Ahead of an underwater vehicle's bow, a servo swings a scoop that carries a golf ball. This frame holds them. Datum: hull axis at the hull's front face; x aft, y starboard, z up, in mm.

- Hull side: two upright lugs, outer faces at y ±62, each with M3 clearance holes at x -33 and -48, z 4.
- Scoop axis: along y at x -178, z 64. Servo: case 40.4 x 20, reaching to y 16.2, ears seated at y -10.5, four M4 holes on 49.5 x 10 centred 10.1 behind the axis, long side rising aft at 35°. Opposite pivot: M4 shoulder screw seated at y 27.
- Fixed back plate: on a plane through x -139.5 at z 0, its top leaning 12° forward; M3 screws 18 below and 4 above that point.
- Cameras look ahead from y ±39, z -20.
- Load: servo stall, 3.4 N m, or 28 N at the scoop's lip.
- Two a year.

So many faces at odd angles suit a print: one solid piece of PETG, with brass inserts for the servo, the pivot and the back plate. It is printed with its deck level, so the layers run along the arms.

Two arms, 8 mm thick, bolt outside the lugs. A 9 mm deck joins them at z 18, above the cameras' line of sight. From it a leaning mast, 8 mm thick, carries the back plate. At the cameras' height the mast is only 29 mm wide, so each camera looks past it. On top, a cradle has a post under each servo ear and another for the far pivot, and a gusset ties it to the mast.

With the scoop jammed, the deck bends most where it meets the arms: (3,400 + 28 × 101) / 667 mm³ = 9 MPa. The lugs see at most 3.4 + 28 × 0.15 = 7.6 N m, so their screws, 15 mm apart, press their holes with 253 N / 24 mm² = 11 MPa. The cradle's 4 mm floor works hardest, where it overhangs the gusset. The front ear loads it with up to 3,400 / 49.5 + 10 (its share of the 28 N) = 79 N, 27 mm ahead of the gusset, and the far pivot with 14 N, 13 mm ahead: (79 × 27 + 14 × 13) / 100 mm³ = 23 MPa. PETG yields at about 45 MPa, so it bears all three.

CAD program (build123d, mm):

```python
"""Nose frame."""

import math
from build123d import *

SIDES = (-1, 1)  # port, starboard
CLEAR = {2.5: 2.9, 3: 3.4, 4: 4.5}
INSERT_L, INSERT_D = {3: 4, 4: 6}, {3: 4, 4: 5}  # heat-set
LIP_T = 4
WINDOW_T = 10
LUG_Y = 62
LUG_Z = 4
LUG_HOLES = (19, 34)
SERVO_L = 40.4
SERVO_W = 20
SERVO_NOSE = 10.1
SERVO_EARS = 54.5
SERVO_MID = SERVO_NOSE - SERVO_L / 2
SERVO_HOLES = [(SERVO_MID + a * 49.5 / 2, b * 5) for a in SIDES for b in SIDES]
HORN_TOP = 19.5
CLAW_X = -178
CLAW_Z = 64
CLAW_SERVO_TILT = 35
MAST_X, MAST_LEAN, MAST_T = -139.5, 12, 8
MAST = ((14, -27), (16, 8), (32, 18), (32, 61))  # half width, height
YOKE_T, YOKE_ARM = 8, ((-26, -8), (-26, 16), (-72, 27), (-86, 27), (-86, -8))
DECK_Z, DECK_T = 18, 9
CRADLE_T, CRADLE_POST, CRADLE_END = 4, 9, 27
SCOOP_Y = 30
BACK_SCREWS = (-18, 4)
UP = (Align.CENTER, Align.CENTER, Align.MIN)
DOWN = (Align.CENTER, Align.CENTER, Align.MAX)


def polar(r, angle):
    return r * math.cos(math.radians(angle)), r * math.sin(math.radians(angle))


def frame(origin, z_dir, x_dir=None):
    return Plane(origin=origin, z_dir=z_dir, x_dir=x_dir).location


def block(x, y, z, mode=Mode.ADD):
    """A box between three pairs of coordinates."""
    with Locations((sum(x) / 2, sum(y) / 2, sum(z) / 2)):
        Box(abs(x[1] - x[0]), abs(y[1] - y[0]), abs(z[1] - z[0]), mode=mode)


def insert_hole(d):
    Cylinder(INSERT_D[d] / 2, INSERT_L[d] + 3, align=DOWN, mode=Mode.SUBTRACT)


CLAW_SERVO = frame((CLAW_X, HORN_TOP - SCOOP_Y, CLAW_Z), (0, -1, 0), (-polar(1, CLAW_SERVO_TILT)[0], 0, -polar(1, CLAW_SERVO_TILT)[1]))
MAST_FACE = frame((MAST_X, 0, 0), (-polar(1, MAST_LEAN)[0], 0, -polar(1, MAST_LEAN)[1]), (0, -1, 0))
RING_X = -LIP_T - WINDOW_T
CRADLE_X = (SERVO_MID - SERVO_EARS / 2 - 1.8, SERVO_MID + SERVO_EARS / 2 + 1.8)
YOKE_SEATS = [frame((RING_X - x, s * (LUG_Y + YOKE_T), LUG_Z), (0, s, 0)) for s in SIDES for x in LUG_HOLES]
CLAW_PIVOT = frame((CLAW_X, CRADLE_END, CLAW_Z), (0, 1, 0))

floor, depth = SERVO_W / 2 + 0.3, HORN_TOP - SCOOP_Y - CRADLE_END
outer, front = LUG_Y + YOKE_T, YOKE_ARM[-1][0]
deck = [(MAST_X - 1, MAST[-1][0] - 2), (front, outer), (front + 12, outer), (front + 12, LUG_Y - 4), (MAST_X + 24, 14)]
with BuildPart() as nose:
    with BuildSketch(Plane(MAST_FACE)):
        Polygon(*MAST, *[(-y, z) for y, z in MAST[::-1]], align=None)
    extrude(amount=-MAST_T)
    with BuildSketch(Plane.XY.offset(DECK_Z)):
        Polygon(*[(x, -y) for x, y in deck], *deck[::-1], align=None)
    extrude(amount=DECK_T)
    with BuildSketch(Plane.XZ.offset(LUG_Y), Plane.XZ.offset(-outer)):
        Polygon(*YOKE_ARM, align=None)
    extrude(amount=YOKE_T)
    with Locations(CLAW_SERVO):  # cradle: a floor, a post under each ear, and the post of the far pivot
        block(CRADLE_X, (floor, floor + CRADLE_T), (depth, 0))
        for s, end in zip(SIDES, CRADLE_X):
            block((SERVO_MID + s * (SERVO_L / 2 + 0.3), end), (-SERVO_W / 2, floor), (-CRADLE_POST - 1, 0))
        block((-7, 7), (0, floor), (depth, depth + CRADLE_POST + 1))
        with Locations((0, 0, depth)):
            Cylinder(7, CRADLE_POST + 1, align=UP)
    with BuildSketch(Plane.XZ.offset(-CRADLE_END + 1)):  # gusset between mast and cradle
        with Locations((CLAW_X, CLAW_Z)):
            Polygon((32, -19), (35, -6), (33.5, 7), (18, -3.5), align=None)
    extrude(amount=-depth - 2)
    with Locations(*[CLAW_SERVO * Pos(*p) for p in SERVO_HOLES], CLAW_PIVOT):
        insert_hole(4)
    with Locations(*[MAST_FACE * Pos(0, z) for z in BACK_SCREWS]):
        insert_hole(3)
    with Locations(*YOKE_SEATS):
        Hole(CLEAR[3] / 2, YOKE_T + 1)

result = nose.part
```
